A dance-teaching robot's forearm is a flat metal bar, 32 mm wide and 12 mm thick, with a hinge at each end, 308 mm apart. The student's arm rests against it, so it needs a cover that feels like a forearm. This part covers one flat side.

- Two M4 threads in the bar, on its centre line, 70 and 232 mm from the elbow's axis.
- A second cover closes the other side; both meet at the middle of the bar's thickness, with flush edges.
- Leave 25 mm free round each hinge axis for adjustment.
- Fullest about 120 mm from the elbow, slimmer toward the wrist; no edge that catches skin or clothing.
- Pushes of 60 N anywhere; light, because it hangs on a hand-set arm.
- Same part on the left and right arm; two a year.

The shape is free-form and only two are needed, so I print it in black PA12 powder. A mould would never pay, and a bent sheet could not follow the swelling.

The shell runs from 30 to 262 mm. At 120 mm it is 76 mm wide and stands 33 mm above the bar's mid-plane, fuller to one side as a forearm is. The wall is about 2.5 mm, round the ends too. Both ends close with 5 mm edge radii. The program sets its sections 2.5 mm apart for that: at 10 mm they would step over the radii and leave a slope 8 mm long, a blunt edge at the flat end face and a wall just under 2 mm at the corners.

Openings there clear the bar by 0.3 mm on each side. At the elbow, on the shell's slimmer side, the first section reaches 24 mm, and with its edge rounded it still leaves at least 2.5 mm beside the opening. With 21 mm the lip would be only 0.3 mm thick, and the opening would break through the skin above it: too thin to print soundly, and sharp against an arm. I ask the designer of the second cover for the same 24 mm and the same 5 mm end radii, so that the edges stay flush.

Two 14 mm pillars stand directly on the bar, so a push near them goes into metal and not into the skin's edge. Each has a 9 mm well down to a 3 mm floor, where an M4 × 8 screw sits out of touch and still gets 5 mm of thread.

CAD program (FreeCAD, mm):

```python
"""Upper forearm shell."""

import math
import FreeCAD as App
import Part
from FreeCAD import Vector

CLEAR = {3: 3.4, 4: 4.5, 5: 5.5, 6: 6.6, 8: 8.4, 10: 10.5}  # ISO 273
SHELL = 2.5
BOSS_D, BOSS_BORE, BOSS_FLOOR = 14, 9, 3
LINK_T = 12
LINK_W = 32
FOREARM_SHELL_SCREWS = (70, 232)
FOREARM_SHELL = [(30, -26, 24, -22, 22, 2.4), (70, -36, 29, -29, 29, 2.4), (120, -44, 32, -33, 33, 2.4), (190, -34, 27, -31, 31, 2.4), (262, -23, 23, -25, 25, 2.6)]  # the first leaves 2.5 beside the bar's opening
Z = Vector(0, 0, 1)


def spline(points, start, end):
    """A cubic curve through points at parameters 0, 1, 2 and so on, with these derivatives at its ends."""
    n = len(points) - 1
    first, last = points[0] + start * (1 / 3), points[-1] - end * (1 / 3)
    diagonal = [7 / 12] + [2 / 3] * (n - 3) + [7 / 12]
    right = list(points[1:-1])
    right[0] = right[0] - first * 0.25
    right[-1] = right[-1] - last * 0.25
    for k in range(1, n - 1):
        f = 1 / (6 * diagonal[k - 1])
        diagonal[k] -= f / 6
        right[k] = right[k] - right[k - 1] * f
    inner = [right[-1] * (1 / diagonal[-1])]
    for k in reversed(range(n - 2)):
        inner.append((right[k] - inner[-1] * (1 / 6)) * (1 / diagonal[k]))
    curve = Part.BSplineCurve()
    curve.buildFromPolesMultsKnots([points[0], first, *reversed(inner), last, points[-1]], [4] + [1] * (n - 1) + [4], [float(k) for k in range(n + 1)], False, 3)
    return curve


def section(x, y0, y1, z0, z1, n, mid):
    """The upper half of the outline across X at x: y0 to y1 wide at height mid, up to z1; n is 2 for an ellipse and more for a fuller shape."""
    y, half, high = (y0 + y1) / 2, (y1 - y0) / 2, z1 - mid
    turns = [k * math.pi / 400 for k in range(401)]
    rise = [abs(math.sin(t)) ** (2 / n) if 0 < k < 400 else 0 for k, t in enumerate(turns)]
    fine = [Vector(x, y + half * math.copysign(abs(math.cos(t)) ** (2 / n), math.cos(t)), mid + high * r) for t, r in zip(turns, rise)]
    run = [0]
    for a, b in zip(fine, fine[1:]):
        run.append(run[-1] + (b - a).Length)
    points, i = [fine[0]], 0
    for k in range(1, 12):
        s = run[-1] * k / 12
        while run[i + 1] <= s:
            i += 1
        points.append(fine[i] + (fine[i + 1] - fine[i]) * ((s - run[i]) / (run[i + 1] - run[i])))
    points.append(fine[-1])
    rim = spline(points, Z * (run[-1] / 12), Z * (-run[-1] / 12))
    return Part.Wire([rim.toShape(), Part.LineSegment(points[-1], points[0]).toShape()])


def edge_rows(row, depth):
    """Rows that close an end flat, with an edge of that radius."""
    x, y0, y1, z0, z1, n, mid = row
    edges = [(f, abs(depth) * (1 - f)) for f in (0.12, 0.2, 0.3, 0.4, 0.5, 0.6, 0.7, 0.8, 0.87, 0.93, 0.97, 0.99, 1)]
    return [(x + depth * (1 - math.sqrt(1 - f * f)), y0 + e, y1 - e, z0 + e, z1 - e, n, mid) for f, e in edges]


def even(rows):
    """Rows at even steps, on curves that pass through the given ones and never overshoot them."""
    steps = [math.hypot(b[0] - a[0], max(abs(v - u) for u, v in zip(a[1:5], b[1:5]))) for a, b in zip(rows, rows[1:])]
    rates = [[(v - u) / h for u, v in zip(a, b)] for a, b, h in zip(rows, rows[1:], steps)]
    slopes = [rates[0], *([2 * p * q / (p + q) if p * q > 0 else 0 for p, q in zip(a, b)] for a, b in zip(rates, rates[1:])), rates[-1]]
    out, count = [], 96  # 2.5 apart, so that they follow the ends' edge radii
    for i in range(count):
        s, k = i * sum(steps) / (count - 1), 0
        while k < len(steps) - 1 and s > steps[k]:
            s, k = s - steps[k], k + 1
        t, h = s / steps[k], steps[k]
        out.append([(1 + 2 * t) * (1 - t) ** 2 * a + t * (1 - t) ** 2 * h * p + t * t * (3 - 2 * t) * b + t * t * (t - 1) * h * q for a, b, p, q in zip(rows[k], rows[k + 1], slopes[k], slopes[k + 1])])
    return out


def lofted(rows, radius, wall=0.0):
    """The upper half of a smooth solid along X through rows. radius: the edge radius that closes both ends. wall: the room inside instead."""
    rows = [(*r, (r[3] + r[4]) / 2) for r in rows]
    if wall:
        near = [(rows[max(k - 1, 0)], rows[min(k + 1, len(rows) - 1)]) for k in range(len(rows))]
        rows = [(r[0], *(r[i] + wall * math.hypot(1, (b[i] - a[i]) / (b[0] - a[0])) * (1 if i % 2 else -1) for i in range(1, 5)), *r[5:]) for r, (a, b) in zip(rows, near)]
    for way in (1, -1):
        first, *rest = rows[::way]
        first = (first[0] + way * wall, *first[1:])
        rows = (edge_rows(first, way * max(radius - wall, 1)) + rest)[::way]
    below = 1 if wall else 0  # the room runs out through the open side
    return Part.makeLoft([section(*r[:6], r[6] - below) for r in even(rows)], True, False, False, 8)


def pillars(places, d=BOSS_D, length=120):
    return [Part.makeCylinder(d / 2, length, p) for p in places]


def screw_wells(places, hole=CLEAR[4]):
    """For a screw that pulls a boss down on the face at each place."""
    floors = [p + Z * BOSS_FLOOR for p in places]
    return pillars(places, hole, BOSS_FLOOR) + pillars(floors, BOSS_BORE, 120)


def arm_shell(rows, screws):
    seats = [Vector(x, 0, LINK_T / 2) for x in screws]
    room = lofted(rows, 5, SHELL).cut(pillars(seats))
    shell = lofted(rows, 5).cut(room)
    width, height = LINK_W + 0.6, LINK_T + 0.6
    for x in (rows[0][0], rows[-1][0]):  # the bar passes here
        shell = shell.cut(Part.makeBox(10, width, height, Vector(x - 5, -width / 2, -height / 2)))
    for well in screw_wells(seats):
        shell = shell.cut(well)
    return shell


result = arm_shell(FOREARM_SHELL, FOREARM_SHELL_SCREWS)
Part.show(result)
```
